- Axle and clamp in one, for the joints of a small powered arm worn on the hand.
- It passes through two plastic half shells, together 13.4 mm thick. The near half has a 3.2 mm bore and the far half 3.25 mm. At the driven joints each half is a wall 1.6 mm thick.
- Between them a lever turns on it: at the driven joints 9.8 mm long with a 3.2 mm bore, at the free joints 6.3 mm long with a 3.4 mm bore.
- An M1.6 × 3 screw with a 5 mm wafer head closes the far side.
- The post must not turn in the shells while that screw is tightened, or in use.
- Worst load: 140 N across the post at a driven joint, spread along the lever.
- Both ends are in plain sight, near sweaty skin.
- Fifteen a product, five of which only clamp the shells; 300,000 a year.

At 300,000 a year, a headed pin is cold-headed from wire, not turned. I use 304 stainless because it shows and meets sweat.

The shank is 3.14 mm, which leaves 0.06 mm in the driven lever's bore. With 140 N spread along the lever and carried at the middle of each shell's wall, the bending moment is 70 N × (5.9 − 2.45) mm, about 240 N mm, or some 79 MPa. Even soft 304 yields only at about 200 MPa.

Under the head a knurl 1.4 mm long is pressed into the near shell's 3.2 mm bore. It keeps the post still while the screw is driven, so the head needs no slot. The head is 5 mm across and 0.9 mm high, the same width as the screw's, so both ends look alike but for the screw's cross recess.

The post is 13.3 mm long under the head, 0.1 mm short of the stack. The screw therefore clamps the plastic and doesn't bottom on steel. Its M1.6 thread runs 3.8 mm deep, enough for the whole screw. Drilling and tapping that end follow the heading.

CAD program (CadQuery, mm):

```python
"""Pivot post. Binding post: the head bears on z = 0, the knurl under it is pressed into the near half, and a screw goes into its far end."""

import cadquery as cq

CASE_HALF = 6.7
POST_BORE, POST_PLAY, POST_EDGE = 3.2, 0.06, 0.15
POST_D, POST_L = POST_BORE - POST_PLAY, 2 * CASE_HALF - 0.1  # short of the stack, so that its screw clamps
POST_KNURL, POST_KNURL_L = POST_BORE + 0.02, 1.4  # keeps it from turning; the crests, 3.4 across, are drawn at their mean
POST_HEAD_D, POST_HEAD_H, POST_HEAD_R = 5, 0.9, 0.5
POST_THREAD = 1.6
POST_TAPPED, POST_DRILL, POST_DRILLED = 3.8, 1.25, 4.9


def post_shank():
    """From under the head to the far end."""
    r, band = POST_D / 2, POST_KNURL / 2
    return [(band + POST_EDGE, 0), (band, -POST_EDGE), (band, -POST_KNURL_L), (r, -POST_KNURL_L - 0.2),
            (r, POST_EDGE - POST_L), (r - POST_EDGE, -POST_L), (0, -POST_L)]


head, tap, drill = POST_HEAD_D / 2, POST_THREAD / 2, POST_DRILL / 2

post = (
    cq.Workplane("XZ")
    .moveTo(0, POST_HEAD_H)
    .lineTo(head - POST_HEAD_R, POST_HEAD_H)
    .radiusArc((head, POST_HEAD_H - POST_HEAD_R), POST_HEAD_R)
    .polyline([(head, 0), *post_shank()], includeCurrent=True)
    .close()
    .revolve(360, (0, 0, 0), (0, 1, 0))
)

hole = (
    cq.Workplane("XZ", origin=(0, 0, -POST_L))
    .polyline([(0, 0), (tap, 0), (tap, POST_TAPPED), (drill, POST_TAPPED), (drill, POST_DRILLED),
               (0, POST_DRILLED + 0.6 * drill)])
    .close()
    .revolve(360, (0, 0, 0), (0, 1, 0))
)

result = post.cut(hole)
```
